A glass code disc, 24 mm across with an 8 mm bore and 0.8 thick, has to spin true on the end of a servo motor's shaft at up to 5,000 r/min. From the rear face of the greased bearing's inner ring, the shaft's stub is 4.98 mm across and 4.5 long, with an M2.5 thread in its end; a 0.2 mm shim lies on the ring, and the disc's underside belongs at 7.2. The way there leads through a 9 mm hole up to 1.5 and an 11.4 mm hole up to 3.5, and a circuit board with an 8.4 mm hole lies at 9.6. The shaft can be pulled 0.3 mm forward. Through the board's hole, a worker must turn the disc to match the winding and then lock it. We need 50,000 a year.

Disc runout shows directly in the signals, so the bore and the disc's seat are turned in one holding, in free-cutting brass.

The bore is 5.00 mm, with 0.02 mm of play on the stub, and the hub stands on the shim. An M2.5 cap screw clamps it through a web 1.2 mm thick. The screw's head sits inside the hub, so the end stays 0.2 mm below the board. A slot across that end, 1.5 mm wide and 1 deep, takes a tubular key. The key turns the disc and holds it while the screw is tightened through the key's middle.

The disc is bonded on a flange 10.6 mm across. Its spigot is 7.9 mm, which leaves 0.1 mm to centre the disc before the glue sets.

The 8 mm nose passes the bracket's hole. A second collar, also 10.6 mm, throws off any grease from the bearing before it reaches the glass. It runs 0.5 mm behind the bracket, more than the shaft's 0.3 mm of forward travel.

The model, in FreeCAD:

```python
"""Disc hub. z = 0 is its end on the shim, 0.2 behind the bearing's inner ring; z runs toward the board. Its collar throws off any grease from the bearing. The slot in its end turns it on the shaft, and holds it while the screw is tightened."""

import FreeCAD as App
import Part
from FreeCAD import Vector

FRONT_L = 8
FRAME_L = 39.5
REAR_L = 11.5
REAR_AT = FRONT_L + FRAME_L
LEAD_IN = 0.3
REAR_BEARING = (6, 15, 5, 8.9, 2.8)  # 696 2RS; its contact seals shut the encoder's room
SPIGOT_L = 2.5
BEARING_WALL = 1.5
PLATFORM = REAR_L + SPIGOT_L
REAR_SEAT = PLATFORM - BEARING_WALL
RETAINER_SEAT = REAR_SEAT - REAR_BEARING[2]
REAR_BEARING_AT = REAR_AT + RETAINER_SEAT
STUB_D = 5
STUB_L = 4.5
REAR_BEARING_END = REAR_BEARING_AT + REAR_BEARING[2]
ENCODER_AT = REAR_AT + PLATFORM
TOWER_H = 5.2
DISC_BORE = 8
DISC_T = 0.8
FLOAT_ROOM = 0.5
SHIM = (5.1, 8, 0.2)  # under the hub: bore, outside, thickness; chosen from 0.1 to 0.35 to set the gap of 0.2 between the disc and the fixed slit plate under the board
HUB_AT = REAR_BEARING_END + SHIM[2]
DISC_AT = ENCODER_AT + TOWER_H + FLOAT_ROOM
HUB_NOSE_D = 8
HUB_FLANGE_D = 10.6
HUB_FLANGE_T = 1
HUB_BORE_L, HUB_WEB, HUB_SCREW_HOLE = STUB_L + 0.5, 1.2, 2.9
HUB_PROUD, HUB_SLOT = 1.4, (1.5, 1)  # above the disc; the slot for the phasing key: wide, deep


def half_section(*points):
    """Half an axial section, through (radius, z)."""
    corners = [Vector(r, 0, z) for r, z in points]
    return Part.Face(Part.makePolygon(corners + corners[:1]))


HUB_COLLAR_AT = ENCODER_AT + FLOAT_ROOM - HUB_AT
HUB_SEAT_AT = DISC_AT - HUB_AT
HUB_L = HUB_SEAT_AT + DISC_T + HUB_PROUD
HUB_SPIGOT_D = DISC_BORE - 0.1  # room to centre the disc before the glue sets

nose, flange, spigot, bore = HUB_NOSE_D / 2, HUB_FLANGE_D / 2, HUB_SPIGOT_D / 2, STUB_D / 2
web_end = HUB_BORE_L + HUB_WEB
hub = half_section(
    (bore + LEAD_IN, 0), (nose, 0), (nose, HUB_COLLAR_AT), (flange, HUB_COLLAR_AT), (flange, HUB_COLLAR_AT + HUB_FLANGE_T),
    (nose, HUB_COLLAR_AT + HUB_FLANGE_T), (nose, HUB_SEAT_AT - HUB_FLANGE_T), (flange, HUB_SEAT_AT - HUB_FLANGE_T), (flange, HUB_SEAT_AT),
    (spigot, HUB_SEAT_AT), (spigot, HUB_L - LEAD_IN), (spigot - LEAD_IN, HUB_L),
    (bore, HUB_L), (bore, web_end), (HUB_SCREW_HOLE / 2, web_end), (HUB_SCREW_HOLE / 2, HUB_BORE_L), (bore, HUB_BORE_L), (bore, LEAD_IN),
).revolve(Vector(0, 0, 0), Vector(0, 0, 1), 360)
slot = Part.makeBox(HUB_FLANGE_D, HUB_SLOT[0], HUB_SLOT[1], Vector(-HUB_FLANGE_D / 2, -HUB_SLOT[0] / 2, HUB_L - HUB_SLOT[1]))

result = hub.cut(slot)
Part.show(result)
```
